Inside a small motor, a brush's copper braid has to be joined to the supply lead. The joint needs a solid metal piece that stays put while the lead is tugged and the braid flexes.

It stands upright in a plastic holder. Between the holder's seat and the cover there is 3.1 mm of height, and between the side ribs 4.2 mm of width. The ribs grip a thickness of 0.46 mm. The braid is 0.7 mm thick and arrives on one face, about 2.1 mm above the seat. The lead, 22 AWG and 1.6 mm over its insulation, arrives on the opposite face at about 1.9 mm. Both are soldered before the piece goes in.

Current is 1.35 A in work and 8 A for a moment at each start, or for as long as the motor is stalled. Each motor takes two, so 20,000 a year.

Both conductors come from opposite sides, so a flat tag is enough, with no bends or crimps. The current has only a millimetre or two to go, and even 8 A hardly warms it.

Brass C260 solders easily and blanks cleanly. A die pierces the hole first and then blanks the outline. The pieces are tumbled, so that no burr keeps them out of the ribs, and tinned, so that solder takes at once.

The tag is 0.46 mm thick to suit the ribs, 4 mm wide and 2.9 mm high. That leaves 0.2 mm in the holder both ways, so the cover closes without pressing on it. Corners are rounded to 0.4 mm and find their way between the ribs.

A 1.2 mm hole, 1.6 mm above the seat, lies just below where the wires arrive. Solder can run through it and tie both faces together.

CAD program (CadQuery, mm):

```python
"""Terminal. A flat solder tag: the braid is soldered to one face and the lead to the other.

It is drawn lying flat: y = 0 is the edge that stands on the seat, +y points up to the cover, and z runs through the thickness from its middle."""

import cadquery as cq

NOTCH_L = 8
COVER_T = 1.2
MOULD_PLAY = 0.2
CARTRIDGE_H = NOTCH_L - MOULD_PLAY
COVER_H = CARTRIDGE_H - COVER_T
BRUSH_T = 4
BRUSH_H = 2.5
SPRING_WIRE = 0.4
SPRING_PITCH = 0.42
SPRING_TURNS = 4
ARM_ANGLE = 20
SPRING_WINDING = 360 * SPRING_TURNS - 90 + ARM_ANGLE
SPRING_RISE = SPRING_PITCH * SPRING_WINDING / 360
SPRING_H = BRUSH_H + BRUSH_T / 2
HOOD_H = SPRING_H - (SPRING_RISE + SPRING_WIRE) / 2
TERMINAL_W = 4
TERMINAL_T = 0.46
TERMINAL_R = 0.4
TERMINAL_EYE = 1.2
TERMINAL_H = COVER_H - HOOD_H - MOULD_PLAY
TERMINAL_EYE_H = TERMINAL_H - 1.3

result = (
    cq.Workplane("XY")
    .box(TERMINAL_W, TERMINAL_H, TERMINAL_T, centered=(True, False, True))
    .edges("|Z")
    .fillet(TERMINAL_R)
    .faces(">Z")
    .workplane(origin=(0, TERMINAL_EYE_H, 0))
    .hole(TERMINAL_EYE)
)
```
